- Holds a power and signal board upright on the inside of a desk robot's 6 mm plywood side wall.
- Datum: the board's middle and the wall's inner face; x runs up, y to the rear.
- Board: 58 x 60 mm, 1.6 thick, with 2.4 mm holes on 51 x 53 mm for thread-forming screws 2.2 x 6.5. Solder tails stand out 2 mm at its back.
- Wall: two clearance holes on the middle line, 26.5 mm to the front and rear, for 2.9 x 13 thread-forming screws driven from outside.
- A USB plug is pushed in along y with up to 35 N.
- The board should be fitted before it goes into the robot, since there is little room for a screwdriver inside.
- Needed: one a year, for dry indoor use.

Screws come from both sides here: the board's go in on the bench, from the side that will face into the robot, and the wall's from outside. So the tray has two sets of bosses on one 3 mm frame of 58 x 60 mm, open in the middle.

The two for the wall are 6.4 mm across and 4.5 high. With the plate they give 7.5 mm of depth, and a 13 mm screw uses 7 of it after the plywood. They end under the board, so the board must clear them and its own solder tails: 4.5 + 2 = 6.5 mm. I lift it 8 mm on four corner bosses.

These are 5 mm across. A 35 N push shared by four, 8 mm up, bends each with 70 N·mm, about 6 MPa, which printed PLA stands even across its layers. It prints flat with the bosses up, with six perimeters for solid threads.

The model, in OpenSCAD:

```openscad
// Servo board tray.

$fn = 96;
eps = 0.01;

PILOT = [[1.7, 1.4], [2.2, 1.8], [2.9, 2.3]];  // by the size of the thread-forming screw
PLATE = 3;
PLATE_R = 3;
RIM = 7;
BOSS_H = 4.5;
BOSS_D = 6.4;
SMALL_BOSS_D = 5;
SERVO_BOARD_HOLES = [51, 53];
SERVO_BOARD_EARS = SERVO_BOARD_HOLES[1];
SERVO_BOARD_LIFT = 8;
SIDES = [-1, 1];
LEAD_IN = 0.3;

// The four places of a hole pattern about its middle.
module corners(length, width) {
    for (x = SIDES, y = SIDES)
        translate([x * length / 2, y * width / 2])
            children();
}

// For a thread-forming screw, with a lead-in.
module pilot_hole(screw, depth) {
    r = lookup(screw, PILOT) / 2;
    translate([0, 0, -depth])
        cylinder(r = r, h = depth + eps);
    translate([0, 0, -LEAD_IN])
        cylinder(r1 = r, r2 = r + LEAD_IN + eps, h = LEAD_IN + eps);
}

module rounded_rectangle(length, width, r) {
    offset(r = r)
        square([length - 2 * r, width - 2 * r], center = true);
}

holes = SERVO_BOARD_HOLES;
lift = SERVO_BOARD_LIFT;

module ears() {
    for (way = SIDES)
        translate([0, way * SERVO_BOARD_EARS / 2])
            children();
}

module tray() {
    difference() {
        union() {
            linear_extrude(PLATE)
                difference() {
                    rounded_rectangle(holes[0] + RIM, holes[1] + RIM, PLATE_R);
                    rounded_rectangle(holes[0] - RIM, holes[1] - RIM, PLATE_R);
                }
            corners(holes[0], holes[1])
                translate([0, 0, PLATE - eps])
                    cylinder(d = SMALL_BOSS_D, h = lift + eps);
            ears()
                translate([0, 0, PLATE - eps])
                    cylinder(d = BOSS_D, h = BOSS_H + eps);
        }
        corners(holes[0], holes[1])
            translate([0, 0, PLATE + lift])
                pilot_hole(2.2, PLATE + BOSS_H);
        ears()
            rotate([180, 0, 0])
                pilot_hole(2.9, PLATE + BOSS_H + eps);
    }
}

tray();
```
